Two thin antenna masts stand on the plastic cover of a small aircraft, and each needs a base. The mast is a tube of 8 mm outside and 6 mm inside diameter, bonded in upright; its antenna lead comes down inside and goes on through the cover. The cover offers a flat round pad of 29 mm with two M3 inserts, 9.2 mm either side of the mast's axis. One mast carries 90 g about 50 mm up, the other 18 g about 150 mm up. Rain and wash spray reach the joint. Make 120 a year.

Everything but the two screws is round about the mast's axis, so the foot is turned from 6061-T6 bar and drilled in a jig.

A boss 17 mm high holds the mast in a seat 8.1 mm wide and 12 mm deep, one and a half tube diameters, with 0.05 mm all round for the adhesive. The tube stops on a floor 5 mm above the pad. Below it the bore narrows to 6 mm, the tube's own bore, so the lead meets no step.

The flange is 26 mm across and 3 mm thick. The screws set both diameters: a 5.7 mm button head at 9.2 mm reaches in to 6.35 mm, just clear of the 12 mm boss, and out to 12.05 mm, still on the flange.

Set dry, the flat flange would let spray creep under it to the lead's hole in the cover. So it is bedded all round in neutral-cure silicone, which doesn't attack the aluminium. The screws hold the foot and the silicone only seals; it peels off if the foot is removed, and is then laid afresh.

The model, in FreeCAD:

```python
"""Mast foot. Its flat underside is bedded on the cover's pad in silicone."""

import FreeCAD as App
import Part
from FreeCAD import Vector

CLEAR = {3: 3.4, 4: 4.5, 5: 5.5}  # clearance holes
LEAD_IN = 0.5
MAST_BORE = 6
MAST_SEAT = 8.1
FOOT_D = 26
FOOT_T = 3
FOOT_BOSS = 12
FOOT_H = 17
FOOT_FLOOR = 5
FOOT_SCREW = 9.2


def turned(corners):
    """A solid of revolution about z through corners (radius, z)."""
    points = [Vector(r, 0, z) for r, z in corners]
    face = Part.Face(Part.makePolygon(points + points[:1]))
    return face.revolve(Vector(0, 0, 0), Vector(0, 0, 1), 360)


FOOT_HOLES = [(0, FOOT_SCREW), (0, -FOOT_SCREW)]


def mast_foot_profile():
    return [(MAST_BORE / 2 + LEAD_IN, 0), (FOOT_D / 2, 0), (FOOT_D / 2, FOOT_T - LEAD_IN), (FOOT_D / 2 - LEAD_IN, FOOT_T), (FOOT_BOSS / 2, FOOT_T), (FOOT_BOSS / 2, FOOT_H - LEAD_IN),
            (FOOT_BOSS / 2 - LEAD_IN, FOOT_H), (MAST_SEAT / 2 + LEAD_IN, FOOT_H), (MAST_SEAT / 2, FOOT_H - LEAD_IN), (MAST_SEAT / 2, FOOT_FLOOR), (MAST_BORE / 2, FOOT_FLOOR),
            (MAST_BORE / 2, LEAD_IN)]


foot = turned(mast_foot_profile())
for x, y in FOOT_HOLES:
    foot = foot.cut(Part.makeCylinder(CLEAR[3] / 2, FOOT_T, Vector(x, y, 0)))

result = foot
Part.show(result)
```
